- Side of a box-shaped lid over a spin coater's cup. It also carries the magnet that tells the machine the lid is shut.
- Datum, in mm: spindle axis and the deck's top, lid shut; y rearward.
- Lid top: clear PVC sheet, 5 thick, underside 25 above the deck. The outer face is flush with its edge, 175 left of the axis.
- Front and rear walls: PVC, inner faces at y = ±168.
- Cup flange inside the lid: 324 across.
- Magnet, outside: 24 long, 14 high, with ears 5 thick for two M3 screws 33 apart, centred at y = −115. The switch's top is 2.5 below the deck's top and responds within 5. Nuts inside would collect resist.
- Load: 60 N at the knob on the right side of the folded-back lid, 338 from the hinge pin, with the support 65 from it. At most half falls on this wall: 60 × 273 / 2 = 8.2 N m.
- Solvent vapour. 100 a year.

The wall fills the gap between its neighbours, 336 × 25 mm. It is routed from 5 mm PVC sheet, because solvent cement then joins it to the PVC top and end walls. No mould is needed for 100 a year.

On edge it acts as a rib under the flat top. If it took its 8.2 N m alone, the stress would be 8,190 / (5 × 25² / 6) = 16 MPa, about a third of what PVC bears. Its inner face is 8 mm clear of the cup's flange when the cup is centred.

The two magnet holes lie 9 mm above the deck. The magnet's lower edge is then 2 mm up, which clears the deck and leaves 4.5 mm to the switch, inside its 5 mm range. The holes are tapped M3 through the full 5 mm, so no nuts stand inside where resist would gather.

The part in CadQuery (millimetres):

```python
"""Lid left wall, lying flat: x is the brief's y, y is the height above the deck, and z runs inward from the outer face."""

import cadquery as cq

DECK_L = 346
LID_H, LID_T = 30, 5
LID_WALL_H = LID_H - LID_T
INTERLOCK_Y = -115
MAGNET_HOLES = 33
MAGNET_Z = 9
MAGNET_SCREW_YS = [INTERLOCK_Y + end * MAGNET_HOLES / 2 for end in (-1, 1)]
length = DECK_L - 2 * LID_T
holes = [(y, MAGNET_Z) for y in MAGNET_SCREW_YS]
hole_d = 3

wall = (
    cq.Workplane("XY")
    .box(length, LID_WALL_H, LID_T, centered=(True, False, False))
    .faces(">Z")
    .workplane(origin=(0, 0, 0))
    .pushPoints(holes)
    .hole(hole_d)
)

result = wall
```
